For transport, a 1.4-tonne glass lifter needs a tie-down point on the centre line at its tail. The frame ends there in an upright, open box section of 15 mm plate, 130 mm wide and 196 mm high outside, with a flat end face. Straps hook on above the box and pull backward and down, with up to 11 kN backward when the lorry brakes. Counterweights stand on both sides, 142 mm apart, and reach 17 mm behind the box's end. Sixty a year, exposed to weather.

A flat plate across the box's end is the simplest answer: laser-cut from 10 mm S355 and welded on, it stays 7 mm inside the counterweights' rear edge. The eye stands above the box, with a 36 mm hole centred 36 mm over its top face. A hook that pulls down bears on the hole's lower edge, only 18 mm above the box. So 11 kN backward bends the plate with 198 Nm. From a hook 14 mm thick the load spreads at about 45°, so at the box's top it has reached only 50 mm of the plate's width (830 mm³): that's 238 MPa, against the 355 MPa at which S355 yields. Below the eye the plate runs 184 mm down the end face and is 104 mm wide, so its edges just land on the ends of the box's walls, and the pull is levered against them and not left to the top weld alone. Rounded shoulders lead from the wide body into the eye, which keeps about 20 mm of steel beside the hole.

The model, in FreeCAD:

```python
"""Rear lug, drawn lying flat: x runs across from the centre line, y is the height above the floor.

The box's top face is at y = 688, and the plate's face at z = 10 lies against the box's end.
"""

import math
import FreeCAD as App
import Part
from FreeCAD import Vector


def tan(a):
    return math.tan(math.radians(a))


def on_arc(x, y, r, a):
    """The point at angle a on the circle of radius r about (x, y)."""
    return Vector(x + r * math.cos(math.radians(a)), y + r * math.sin(math.radians(a)), 0)


def outline(*arcs):
    """A face bounded by arcs (x, y, r, start, end), counter-clockwise, joined by straight lines."""
    edges = []
    for (x, y, r, start, end), following in zip(arcs, arcs[1:] + arcs[:1]):
        a, middle, b = (on_arc(x, y, r, angle) for angle in (start, (start + end) / 2, end))
        edges.append(Part.Arc(a, middle, b).toShape())
        edges.append(Part.LineSegment(b, on_arc(*following[:4])).toShape())
    return Part.Face(Part.Wire(edges))


t = 10
holes = [(0, 724, 36)]

# The sloping sides run from the shoulders at (+-52, 690), tangent to the eye of radius 38 about (0, 722)
lean = math.degrees(math.atan2(32, -52) - math.asin(38 / math.hypot(52, 32))) - 90
back = 60 * tan(lean / 2)

arcs = [
    (-52 + 12, 504 + 12, 12, 180, 270),
    (52 - 12, 504 + 12, 12, 270, 360),
    (52 - 60, 690 - back, 60, 0, lean),
    (0, 722, 38, lean, 180 - lean),
    (-52 + 60, 690 - back, 60, 180 - lean, 180),
]

piece = outline(*arcs).extrude(Vector(0, 0, t))
for x, y, d in holes:
    piece = piece.cut(Part.makeCylinder(d / 2, t + 2, Vector(x, y, -1)))

result = piece
Part.show(result)
```
